- Job: carries a robot arm's foot on top of a welded steel frame.
- Datum: the arm's vertical axis, x to the rear.
- Below: four upright 40 × 40 × 3 mm steel tubes, centred at x = −80 and +30, y = ±78 mm. They can be cut to any length.
- Above: the foot, 204 mm across with two flats 184 mm apart and a flange 14 mm thick. It has eight holes for M8 × 25 screws on a 182 mm circle, the first at 22.5°, and two 8 mm dowels at x = ±80 mm.
- The arm's cables come up through the middle, inside the foot's 116 mm bore.
- Load: 430 N m tilting and 330 N m twisting, at peak.
- The foot must sit flat and square to the axis once the frame is finished.
- Dry halls; 60 a year.

The tubes are steel and call for welding, so the plate is S235, laser-cut to a 204 mm square that covers both the tubes and the foot.

Welding pulls a plate out of flat. It therefore starts 15 mm thick, and a 212 mm circle is faced 1 mm deep after welding. That circle is wider than the square, so only the corners keep their full height. The M8 threads and dowel holes are also cut after welding, in the same relation to the seat.

14 mm remain under the foot. The screws reach 11 mm into them. At 430 N m the most loaded screw sees about 2 × 430 / (8 × 0.091) = 1.2 kN, little for an M8. The dowel holes are 0.02 mm under size, so that the pins press in and stay.

A 115 mm hole passes the cables. Each corner has a 6.6 mm hole.

CAD program (CadQuery, mm):

```python
"""Arm plate."""

from math import cos, radians, sin
import cadquery as cq


def polar(pcd, count, start=0):
    return [(pcd / 2 * cos(radians(start + 360 * k / count)), pcd / 2 * sin(radians(start + 360 * k / count))) for k in range(count)]


def corners(dx, dy, x=0, y=0):
    return [(x + i * dx / 2, y + j * dy / 2) for i in (-1, 1) for j in (-1, 1)]


PRESSED = -0.02
LARGE_BODY = 115
FOOT_PCD = 182
FOOT_SCREWS = polar(FOOT_PCD, 8, 22.5)
FOOT_DOWELS = polar(160, 2)
ARM_PLATE = 204
ARM_PLATE_T = 14
FOOT_SEAT_D, FOOT_SEAT_DEPTH, ARM_PLATE_HOLES = 212, 1, corners(180, 180)  # the seat is faced, tapped and reamed after welding
CLEAR = {2: 2.4, 2.5: 2.9, 3: 3.4, 4: 4.5, 5: 5.5, 6: 6.6, 8: 9}

result = (
    cq.Workplane("XY")
    .box(ARM_PLATE, ARM_PLATE, ARM_PLATE_T + FOOT_SEAT_DEPTH, centered=(True, True, False))
    .edges("|Z")
    .fillet(6)
    .faces(">Z")
    .workplane(origin=(0, 0, 0))
    .circle(FOOT_SEAT_D / 2)
    .cutBlind(-FOOT_SEAT_DEPTH)
    .pushPoints([(0, 0)])
    .hole(LARGE_BODY)
    .pushPoints(FOOT_SCREWS)
    .hole(8)
    .pushPoints(FOOT_DOWELS)
    .hole(8 + PRESSED)
    .pushPoints(ARM_PLATE_HOLES)
    .hole(CLEAR[6])
)
```
